The operator of a packing machine looks in through a hinged door, and opens it to clear fallen bottles. It is also a guard.

Take the frame's opening as datum: 633 wide and 748 high, in a 1.5 mm sheet surround.
- The door lies on the outside of the surround and must overlap it all round.
- Two bought hinges on the right suit a 5 mm pane. Their centres are 158 and 651 above the opening's lower edge; each has two M5 screws, 44 apart.
- A bow handle has two M5 inserts, 90 apart.
- A coded tongue with two M4 threads, 44 apart, enters a guard lock 10 mm inside the opening's left edge, 360 up. The lock holds 1,000 N.
- The inside must be visible, and the door must survive blows.
- Yearly need: 40.

A guard that is looked through and may be struck calls for polycarbonate. The hinges fix the thickness at 5 mm. A flat smoked sheet needs no frame, so the door is routed in one piece, 645 x 760 with 4 mm corner radii. That overlaps the opening by 6 mm on every side. It weighs 0.645 x 0.76 x 0.005 x 1,200 = 2.9 kg, light for two hinges.

Eight plain holes do the rest. Four of 5.5 mm lie 14 from the hinged edge. Two more take the handle, 50 from the free edge. Two of 4.5 mm hold the lock's tongue, 16 from that edge.

Without these holes the door would be a blank sheet that can take neither hinges, handle nor tongue, so the program cuts all eight, right through the sheet. Measured from the hinged edge and then up from the door's lower edge, they are:
- hinges, 5.5 mm: 14 across; 142, 186, 635 and 679 up
- handle, 5.5 mm: 595 across; 321 and 411 up
- tongue, 4.5 mm: 629 across; 344 and 388 up

Handle and tongue are centred at the same height, and only 34 mm apart. A pull on the locked door therefore goes almost straight into the lock. With the handle far above or below it, the same pull would twist the pane open at a corner.

The part in CadQuery (millimetres):

```python
"""Front door: a flat sheet with eight holes for hinges, handle and tongue.

The origin is the door's lower corner at the hinges, halfway through the sheet: 6 below and 6 to the right of the opening's lower right corner.
x runs to the free edge, y up and z into the machine.
"""

import cadquery as cq

PANE = 5
DOOR_X = (1000, 1645)
DOOR_Z = (950, 1710)
DOOR_HOLES = (  # diameter, distance from the hinged edge, heights
    (5.5, 14, (142, 186, 635, 679)),  # hinges, M5
    (5.5, 595, (321, 411)),  # handle, M5
    (4.5, 629, (344, 388)),  # the lock's tongue, M4
)


def span(pair):
    return pair[1] - pair[0]


def make_front_door():
    door = (
        cq.Workplane("XY")
        .box(span(DOOR_X), span(DOOR_Z), PANE, centered=(False, False, True))
        .edges("|Z")
        .fillet(4)
    )
    for d, x, heights in DOOR_HOLES:
        holes = (
            cq.Workplane("XY", origin=(0, 0, -PANE / 2))
            .pushPoints([(x, y) for y in heights])
            .circle(d / 2)
            .extrude(PANE)
        )
        door = door.cut(holes)
    return door


result = make_front_door()
```
